Background: a wheelchair's removable battery has two blocks of 21 round cells, each 18.4 across and 65 long, lying parallel. Two holders a block, one near each end of the cells, keep them apart.

What the holder must do:
- Hold 21 cells in seven rows of three, glued in, with air or plastic between all of them.
- Leave the cells' ends free for welded strips.
- Stand in the battery's case: side walls 73 apart, end ribs 144 apart, and a guide slot 4.2 wide.
- Carry half a block, 21 × 47 g / 2 = 0.5 kg, over kerbs.
- Not feed a fire if a cell fails.

12,000 are needed a year.

Cells that touch can short through worn sleeves and pass on heat, so spacing sets this part. A pitch of 20 mm leaves a web of 1.45 mm between neighbouring holes. Seven rows then take 120 mm between the outer centres, which leaves 12 mm to each end rib. The plate stops 0.25 mm short of the rib, with 2.5 mm of plastic beyond the last hole.

The holder is a plain plate, 72.5 × 143.5 × 4 mm, that drops into the 4.2 mm slot and is kept in place by the case on all sides. It needs no screws. It has 0.25 mm of play a side between the side walls and between the end ribs. Plate and case can each be 0.2 mm out, so a plate of the full 73 × 144 mm could be 0.4 mm too large, and would jam between the ribs or hold the case open. With 0.5 mm of play in all, 0.1 mm is left even then.

It is moulded in flame-retardant PC-ABS V0. The holes are 18.55 mm at the mouth and taper by 0.6° a side to 18.47, still over the cell's 18.4. The taper lets the core pins draw and leaves a thin gap for the glue.

CAD program (build123d, mm):

```python
"""Cell holder."""

import math
from build123d import *

def box(x0, x1, y0, y1, r, r_end=None):
    return [(x0, y0, r), (x1, y0, r_end or r), (x1, y1, r_end or r), (x0, y1, r)]


DRAFT = 1.5
SKIN = 2.5  # mouldings
BATTERY = (78, 176, 185)
CELL_PITCH = 20
CELL_LAYERS = 3
CELL_GROUPS = 7
CELL_FIRST = 27
CUT = Mode.SUBTRACT


def outline(points, inset=0.0, z=0.0):
    """A closed wire of lines and tangent arcs through points, anticlockwise, moved in by inset."""
    lines = []
    for a, b in zip(points, points[1:] + points[:1]):
        ra, rb = (p[2] if len(p) > 3 else 0 for p in (a, b))
        span = Vector(b[0] - a[0], b[1] - a[1])
        way = span.normalized().rotate(Axis.Z, -math.degrees(math.asin((rb - ra) / span.length)))
        left = Vector(-way.Y, way.X)
        lines.append((Vector(a[0], a[1], z) + left * (inset - ra), way, left))
    corners = []
    for p, (p0, way0, left0), (p1, way1, left1) in zip(points, lines[-1:] + lines, lines):
        turn = math.atan2(way0.cross(way1).Z, way0.dot(way1))
        if len(p) > 3:
            r, centre = p[2] - inset, Vector(p[0], p[1], z)
            turn = turn % math.tau if r > 0 else -(-turn % math.tau)
        elif not (p[2] or inset):
            r, centre = 0, Vector(p[0], p[1], z)
        else:
            r = math.copysign(max(p[2] - inset * math.copysign(1, turn), 0.4), turn) if p[2] else 0
            centre = p0 + left0 * r + way0 * ((p1 + left1 * r - p0 - left0 * r).dot(left1) / way0.dot(left1))
        corners.append([centre - side * r for side in (left0, left0.rotate(Axis.Z, math.degrees(turn) / 2), left1)])
    edges = []
    for arc, following, (_, way, _) in zip(corners, corners[1:] + corners[:1], lines):
        assert (following[0] - arc[2]).dot(way) > 0, f"radii too large near {arc[2]}"
        if (arc[2] - arc[0]).length > 1e-6:
            edges.append(Edge.make_three_point_arc(*arc))
        edges.append(Edge.make_line(arc[2], following[0]))
    return Wire(edges)


def slab(points, z0, z1, inset=0.0, edge=0.0, draft=DRAFT):
    """The outline drawn from z0 to z1, narrowing by the draft, with the edge at z1 rounded."""
    lean = abs(z1 - z0) * math.tan(math.radians(draft))
    if not draft:
        solid = Solid.extrude(Face(outline(points, inset, z0)), (0, 0, z1 - z0))
    else:
        solid = Solid.make_loft([outline(points, inset, z0), outline(points, inset + lean, z1)], ruled=True)
    return solid.fillet(edge, solid.edges().filter_by_position(Axis.Z, z1 - 0.01, z1 + 0.01)) if edge else solid


def turned(profile, at=(0, 0), angle=360):
    """A profile of (radius, z) or (radius, z, corner radius) turned about the upright through at."""
    wire = outline([(*p, 0)[:3] for p in profile]).moved(Location(Plane.XZ))
    return Solid.revolve(Face(wire), angle, Axis.Z).moved(Pos(*at))


def peg(at, d, z0, z1, draft=DRAFT):
    """A boss or core pin, d across at z0, narrowing toward z1."""
    return turned([(0, z0), (d / 2, z0), (d / 2 - abs(z1 - z0) * math.tan(math.radians(draft)), z1), (0, z1)], at)


def cores(points, d, mouth, end, draft=1):
    """Holes on core pins, d across at their mouths."""
    add([peg(at, d, mouth, end, draft) for at in points], mode=CUT)


CASE_HALF = BATTERY[0] / 2
HOLDER_T = 4
HOLDER_PLAY = 0.25  # on each side, to the case's side walls and end ribs
CELL_ROWS = [CELL_FIRST + CELL_PITCH * k for k in range(CELL_GROUPS)]
CELL_COLUMNS = [CELL_PITCH * (k - 1) for k in range(CELL_LAYERS)]
HOLDER_Y = (CELL_ROWS[0] - 12, CELL_ROWS[-1] + 12)

with BuildPart() as holder:
    add(slab(box(SKIN - CASE_HALF, CASE_HALF - SKIN, *HOLDER_Y, 2), 0, HOLDER_T, inset=HOLDER_PLAY, draft=0.6))
    cores([(x, y) for x in CELL_COLUMNS for y in CELL_ROWS], 18.55, 0, HOLDER_T, 0.6)

result = holder.part
```
